Customers bolt their tools to this part, the rotating end of a robot arm. Its front must follow ISO 9409-1-50-4-M6: 63 h8 rim, 31.5 H7 recess, four M6 on a 50 mm circle and a 6 H7 pin hole.

Zero is the outer face of the bearing's inner ring (35 mm bore), which the part must clamp. The tool face stands at 34 mm. A spindle journal of 35.01 mm sticks out 3 mm, with four 6 mm dowels reaching 10.5 mm and room for four M5 screws between them, all on a 21 mm circle. This pattern is turned 10° from the tool's. A fixed 42 x 55 x 7 lip seal lies from 15 to 22 mm, where its retainer ends.

It turns at 880°/s with up to 70 N m and carries 25 kg centred 100 mm beyond the face, in dusty air. 300 a year.

The seal asks for a hard, smooth 42 mm track, and tools are changed on the M6 threads, so the flange is steel: 42CrMo4, turned, drilled, induction hardened to 55 HRC on the track, ground there and blackened. Unhardened, it has only about 30 HRC, too soft under a lip in dusty air.

The 42 mm neck runs from the ring to 23 mm, and the 63 mm rim from there to the tool face. That leaves 1 mm of air to the fixed retainer.

The M6 threads run right through this 11 mm rim. A tool screw that reaches over 12 mm strikes the fixed seal or retainer, jams the joint and leaves the tool loose. So "M6, max. 11 mm" is laser marked on the rim after blackening, where it still shows with a tool on.

The neck goes in through the seal. With only a 0.5 mm chamfer its end would be 41 mm across, which can cut the lip, so it has a smooth cone from 38.5 to 42 mm over its first 3.5 mm. A ring 1.2 mm wide is left to clamp the bearing; four M5 screws at 10 kN each press on its 144 mm² with 280 MPa, which the steel bears.

A 35.04 mm socket, 3.2 mm deep, centres the flange on the journal. It is 0.2 mm deeper than the journal is long, so the screws press on the bearing ring and not on the spindle.

The recess goes 19.5 mm deep. The M5 heads lie at its bottom and leave 14.5 mm for a tool's spigot. An 11.3 mm web remains beneath them. There each dowel takes 70 N m / 10.5 mm / 4 = 1.7 kN, or 38 MPa over 7.3 mm. Their holes are 6.03 mm, so the flange slips on and off.

The part in build123d (millimetres):

```python
"""Tool flange, about z. The bearing ring's outer face, zero in the brief, is at z = 66 here, and the tool face at z = 100."""

import math
from collections import namedtuple
from build123d import *

FLANGE_X = 100
CENTRE = (0, 0)
LEAD = 0.5  # lead-in chamfer of bores and spigots
SLIP = 0.04
FLANGE_PLAY = 0.03  # D7 holes for the four dowels in the steel tool flange
PITCH = {3: 0.5, 4: 0.7, 5: 0.8, 6: 1, 8: 1.25, 10: 1.5, 12: 1.75, 16: 2, 20: 2.5}
TAP_DRILL = {3: 2.5, 4: 3.3, 5: 4.2, 6: 5, 8: 6.8, 10: 8.5, 12: 10.2, 16: 14, 20: 17.5}
CLEAR = {3: 3.4, 4: 4.5, 5: 5.5, 6: 6.6, 8: 9, 10: 11, 12: 13.5, 16: 18, 20: 22}
DRILL_POINT, JIG_DRILL_POINT = 140, 118
MARK_D, MARK_DEPTH = 3, 1.5  # witness mark: a dimple in the rim that lines up with one on the fixed retainer when the joint is at zero


def polar(r, angle, centre=CENTRE):
    return (centre[0] + r * math.cos(math.radians(angle)), centre[1] + r * math.sin(math.radians(angle)))


def circle(d, angles, centre=CENTRE, first=0):
    """Places on a bolt circle: so many, evenly spaced, or at the angles listed."""
    angles = [360 * k / angles for k in range(angles)] if isinstance(angles, int) else angles
    return tuple(polar(d / 2, first + angle, centre) for angle in angles)


def stepped(start, outside, inside=()):
    """The section (radius, z) of a turned piece, from steps (diameter, end) or (diameter, diameter, end)."""
    def side(steps):
        begins = [start] + [step[-1] for step in steps]
        return [p for z, step in zip(begins, steps) for p in ((step[0] / 2, z), (step[-2] / 2, step[-1]))]
    return list(dict.fromkeys(side(outside) + side(inside or [(0, outside[-1][-1])])[::-1]))


MITRE_TEETH = 18
Ring = namedtuple("Ring", "bore d width")
J6_BEARING, J6_SEAL = Ring(35, 60, 10), Ring(42, 55, 7)
SEAL_LEAD = 3.5  # the cone that opens the seal's lip is this much smaller than the neck, and as long
AXLE_PCD = 21
AXLE_PIN = 6
MITRE_CLOCK = 180 / MITRE_TEETH
RETAINER_X = 88
J6_BEARING_X, NIP = 66, 0.2  # retainer and flange bear on the roller bearing's rings, and stand this far off housing and spindle
FLANGE_D, FLANGE_RECESS, FLANGE_SCREWS, FLANGE_PIN = 63, 31.5, circle(50, 4, first=45), circle(50, [90])  # ISO 9409-1-50-4-M6


def spot(axis, level, a, b):
    """The point at that level along X, Y or Z; a and b are its other two coordinates, in order."""
    return Vector({"X": (level, a, b), "Y": (a, level, b), "Z": (a, b, level)}[axis[-1]])


def toward(way):
    return spot(way, -1 if way[0] == "-" else 1, 0, 0)


def seat(way, level, at=CENTRE, turn=0):
    """The place of a piece whose own z points that way."""
    return Plane(spot(way, level, *at), spot(way, 0, *polar(1, turn)), toward(way)).location


def seats(way, level, spots):
    return [seat(way, level, at) for at in spots]


def corners(discs, grow=0):
    """An outline is a band drawn anticlockwise round discs (a, b, radius). For each: centre, radius, and the angles where the band meets and leaves it."""
    pairs = zip(discs, [*discs[1:], discs[0]])
    normals = [math.atan2(q[1] - p[1], q[0] - p[0]) - math.acos((p[2] - q[2]) / math.dist(p[:2], q[:2])) for p, q in pairs]
    return [(d[:2], d[2] + grow, math.degrees(normals[k - 1]), math.degrees(normals[k - 1] + (normals[k] - normals[k - 1]) % math.tau)) for k, d in enumerate(discs)]


def outline(axis, level, discs, grow=0):
    """The sketch of that outline, square to the axis."""
    if len(discs) == 1:
        return Face(Wire.make_circle(discs[0][2] + grow, Plane(seat(axis, level, discs[0][:2]))))
    arcs = [[spot(axis, level, *polar(r, angle, centre)) for angle in (a, (a + b) / 2, b)] for centre, r, a, b in corners(discs, grow)]
    edges = []
    for arc, following in zip(arcs, [*arcs[1:], arcs[0]]):
        edges += [Edge.make_three_point_arc(*arc), Edge.make_line(arc[2], following[0])]
    return Face(Wire(edges))


def prism(axis, start, end, discs, grow=0, draft=0, edge=0):
    """The outline extruded from start to end, leaning in by the draft, its far edge rounded."""
    way = spot(axis, math.copysign(1, end - start), 0, 0)
    solid = Solid.extrude(outline(axis, start, discs, grow), way * abs(end - start))
    if draft:
        walls = [f for f in solid.faces() if abs(f.normal_at().dot(way)) < 0.5]
        solid = solid.draft(walls, Plane(spot(axis, start, 0, 0), z_dir=way), draft)
    return solid.fillet(edge, solid.faces().sort_by(Axis((0, 0, 0), way))[-1].edges()) if edge else solid


def polygon(axis, level, points):
    """A sketch through points (a, b); a third number rounds that corner."""
    face = Face(Wire.make_polygon([spot(axis, level, *p[:2]) for p in points]))
    for p in points:
        if len(p) > 2:
            face = face.fillet_2d(p[2], [face.vertices().sort_by_distance(spot(axis, level, *p[:2]))[0]])
    return face


def spun(points):
    """A section of (radius, z) revolved about z."""
    return Solid.revolve(polygon("Y", 0, points), 360, Axis.Z)


def cut(*bodies):
    add(list(bodies), mode=Mode.SUBTRACT)


def eased(section, size=LEAD):
    """The section with a chamfer on every square outside corner."""
    points = []
    for a, b, c in zip([section[-1], *section], section, [*section[1:], section[0]]):
        before, after = math.dist(a, b), math.dist(b, c)
        turn = ((b[0] - a[0]) * (c[1] - b[1]) - (b[1] - a[1]) * (c[0] - b[0])) / before / after
        if turn > 0.9 and b[0] > 0 and min(before, after) > 1.9 * size:
            points += [tuple(u + (v - u) * size / length for u, v in zip(b, end)) for end, length in ((a, before), (c, after))]
        else:
            points.append(b)
    return points


def turned(section):
    revolve(polygon("Y", 0, eased(section)), Axis.Z)


Feature = namedtuple("Feature", "name kind way top floor size spots")


def outward(way):
    return -1 if way[0] == "-" else 1


def drilled(name, way, top, floor, d, spots):
    return Feature(name, "drill", way, top, floor, d, spots)


def reamed(name, way, top, floor, d, spots):
    return Feature(name, "ream", way, top, floor, d, spots)


def tapped(name, way, top, depth, m, spots):
    return Feature(name, "tap", way, top, top - outward(way) * depth, m, spots)


def pilot_hole(feature):
    """Diameter and depth of the hole that is drilled first."""
    depth = abs(feature.top - feature.floor)
    if feature.kind == "tap":
        return TAP_DRILL[feature.size], depth + 2 * PITCH[feature.size]
    return (round(feature.size - 0.2, 1), depth + 1) if feature.kind == "ream" else (feature.size, depth)


def tool_bodies(feature, point=DRILL_POINT):
    """What a feature takes away."""
    if feature.kind in ("face", "pocket"):
        return [prism(feature.way, feature.floor, feature.top, feature.size)]
    r, depth = feature.size / 2, abs(feature.top - feature.floor)
    section = [(0, 0), (r + LEAD, 0), (r, -LEAD), (r, -depth)] if feature.kind == "bore" else [(0, 0), (r, 0), (r, -depth)]
    if feature.kind in ("drill", "ream", "tap"):
        d, deep = pilot_hole(feature)
        section += [(d / 2, -depth), (d / 2, -deep)] * (deep > depth) + [(0, -deep - d / 2 / math.tan(math.radians(point / 2)))]
    else:
        section += [(0, -depth)]
    hole = spun(section)
    return [place * hole for place in seats(feature.way, feature.top, feature.spots)]


def machine(features):
    if features:
        cut(*[body for feature in features for body in tool_bodies(feature)])


def aimed(feature, places):
    """The same jig-drilled hole at each of these places, against its z."""
    cut(*[place * body for place in places for body in tool_bodies(feature, JIG_DRILL_POINT)])


MARK = drilled("witness mark", "+Z", 1, -MARK_DEPTH, MARK_D, [CENTRE])
J6_JOINT_X = J6_BEARING_X + 3
FLANGE_SEAT_X = 80.5
TOOL_FLANGE = stepped(J6_BEARING_X, [(J6_SEAL.bore - SEAL_LEAD, J6_SEAL.bore, J6_BEARING_X + SEAL_LEAD), (J6_SEAL.bore, RETAINER_X + 1), (FLANGE_D, FLANGE_X)], [(J6_BEARING.bore + SLIP, J6_JOINT_X + NIP), (11.5, FLANGE_SEAT_X), (FLANGE_RECESS, FLANGE_X)])
# The tool screws' threads run through the rim, which is laser marked "M6, max. 11 mm"; the marking has no depth to draw
TOOL_FLANGE_FEATURES = [tapped("tool screws", "+Z", FLANGE_X, 13, 6, FLANGE_SCREWS), reamed("tool pin", "+Z", FLANGE_X, FLANGE_X - 6, 6, FLANGE_PIN),
                        drilled("spindle screws", "+Z", FLANGE_SEAT_X, J6_JOINT_X - 1, CLEAR[5], circle(AXLE_PCD, 4, first=MITRE_CLOCK)),
                        reamed("spindle dowels", "+Z", FLANGE_SEAT_X, J6_JOINT_X - 1, AXLE_PIN + FLANGE_PLAY, circle(AXLE_PCD, 4, first=45 + MITRE_CLOCK))]
FLANGE_MARKS = [seat("+X", FLANGE_D / 2, (0, RETAINER_X + 4))]
section = TOOL_FLANGE
features = TOOL_FLANGE_FEATURES
marks = FLANGE_MARKS

with BuildPart() as part:
    turned(section)
    machine(features)
    if marks:
        aimed(MARK, marks)

result = part.part
```
